The suction hose of a pool cleaner pushes onto this part, which must turn endlessly so that the hose never winds up. Datum: Z 0 is the upper face of a PTFE ring, and Z points to the hose; mm.
- PTFE ring: 39.3 inside, 45.9 outside, below Z 0. It should seal as well as bear.
- Bush below it: bore 38.9, from Z -10.2 to -2.
- Nut above: a room of radius 23.15 up to a shoulder at Z 2.8, then a bore at least 40.1 across up to Z 13.3.
- Hose cuff: 38.1 bore, slightly elastic, pushed on by hand beyond the nut. It should hold 100 N.
- Flow up to 101 L/min, carrying 12 mm seeds.
- Chlorinated water, sun.
- Quantity: 50,000 a year.

It does three jobs along one axis. Below Z 0 a skirt runs in the bush with 0.1 to 0.2 mm a side. At Z 0 a flange, 45.8 mm across and 2.2 mm thick, lies on the PTFE ring; suction draws it down, so it seals better the harder the pump pulls. It has 0.6 mm of play under the nut's shoulder. With 100 N on the hose, the flange's root sees 100 / (π x 39.8 x 2.2) = 0.4 MPa in shear. The nut's shoulder bears on it about 1.6 mm farther out, which adds 6 x 100 x 1.6 / (π x 39.8 x 2.2²) = 1.6 MPa in bending, little for PP, which yields at about 30 MPa.

Beyond the nut comes the hose taper, from 39.6 down to 37 mm over 45 mm. A 38.1 mm cuff slides on about 19 mm and then wedges. I estimate a grip of 110 N, which needs a test, for it is barely above the pull.

The bore never falls below 32 mm, ample for the seeds.

PP runs well on PTFE and acetal. Plain PP turns brittle in the sun, so the grade must be stabilised against sunlight and chlorine. It is injection moulded and parted at the flange, so no seam runs along the journal or the taper, where it would leak.

The model, in OpenSCAD:

```openscad
// Spigot.

$fn = 96;

WALL = 2.5;
LEAD_IN = 0.6;
SHOULDER_S = 549;
HEAD_RIM_Z = 58;
HEAD_NECK_TOP = 68.5;
NUT_H = 24;
SPIGOT_TIP_S = 679;
SPIGOT_R = 19.8;
SPIGOT_TIP_R = 18.5;
JOURNAL_R = 19.3;
SPIGOT_FLANGE_R = 22.9;
SPIGOT_WALL = 2.2;
BUSH_T = 1.2;
BUSH_LENGTH = 7;
THRUST_T = 2;
LATCH_PLAY = 0.4;
NUT_S = SHOULDER_S + HEAD_RIM_Z + WALL + 0.1 + LATCH_PLAY;
BUSH_S = SHOULDER_S + HEAD_NECK_TOP;
THRUST_S = BUSH_S + BUSH_T;
SPIGOT_S = THRUST_S + THRUST_T;

tip = SPIGOT_TIP_S - SPIGOT_S;
cuff = NUT_S + NUT_H - SPIGOT_S;
skirt = BUSH_S - BUSH_LENGTH - SPIGOT_S;

// The tip's outer corner is rounded, tangent to the tapered side and the flat end.
TIP_ROUND = 1;
taper = atan((SPIGOT_R - SPIGOT_TIP_R) / (tip - cuff));
round_x = SPIGOT_TIP_R - TIP_ROUND * (1 - sin(taper)) / cos(taper);
round_steps = 24;
tip_arc = [
    for (i = [0 : round_steps])
        let (a = taper + (90 - taper) * i / round_steps)
        [round_x + TIP_ROUND * cos(a), tip - TIP_ROUND + TIP_ROUND * sin(a)]
];

module spigot() {
    rotate_extrude()
        polygon(concat(
            [
                [SPIGOT_R - SPIGOT_WALL - 0.1, skirt],
                [JOURNAL_R - 0.5, skirt],
                [JOURNAL_R - 0.05, skirt + LEAD_IN],
                [JOURNAL_R + 0.05, 0],
                [SPIGOT_FLANGE_R, 0],
                [SPIGOT_FLANGE_R - 0.05, SPIGOT_WALL],
                [SPIGOT_R + 0.12, SPIGOT_WALL],
                [SPIGOT_R, cuff]
            ],
            tip_arc,
            [
                [SPIGOT_TIP_R - SPIGOT_WALL, tip],
                [SPIGOT_R - SPIGOT_WALL - 0.35, cuff]
            ]
        ));
}

spigot();
```
